All the current between a drone's battery socket and its four arms passes through a pair of these conductors, one for each pole: 550 A in laden hover and 1,260 A for a few seconds. They lie side by side on a circuit board 200 x 70 mm, with centrelines 24 mm apart, and must not touch. From the middle of each, the socket's two M6 feet sit 38 mm to either side, and M6 cable rings for the arms at 52 and 80 mm on both sides; they are screwed on from above, where nobody can reach a nut. The tray is closed but may turn damp, and 40,000 are needed a year.

The current enters at the two feet and flows outward, so each half carries only 275 A. Copper flat of 18 x 8 mm leaves 12 x 8 = 96 mm² beside an M6 hole. That is 2.9 A/mm² in hover and 6.6 for the few seconds at peak, which a short bar stands easily.

The thickness also serves the screws. With no nuts, the threads are in the copper itself, and 8 mm gives an M6 more than its own diameter of thread. The width leaves 6 mm of air to the other pole.

It needs no tool of its own: flat stock is sawn to 180 mm, drilled and tapped through at six places, and tumbled. Tin plating keeps the contact faces from tarnishing and lets the bar be soldered to the board.

CAD program (CadQuery, mm):

```python
"""Busbar."""

import cadquery as cq

BAR_L = 180
BAR_W = 18
BAR_T = 8
LUG_X = (52, 80)
SIDES = (-1, 1)

SOCKET_FOOT_X = 38
BAR_HOLES = [(side * x, 0) for x in (SOCKET_FOOT_X, *LUG_X) for side in SIDES]

# threads are plain, at the major diameter
result = (
    cq.Workplane("XY")
    .box(BAR_L, BAR_W, BAR_T, centered=(True, True, False))
    .faces(">Z")
    .workplane(origin=(0, 0, BAR_T))
    .pushPoints(BAR_HOLES)
    .hole(6)
)
```
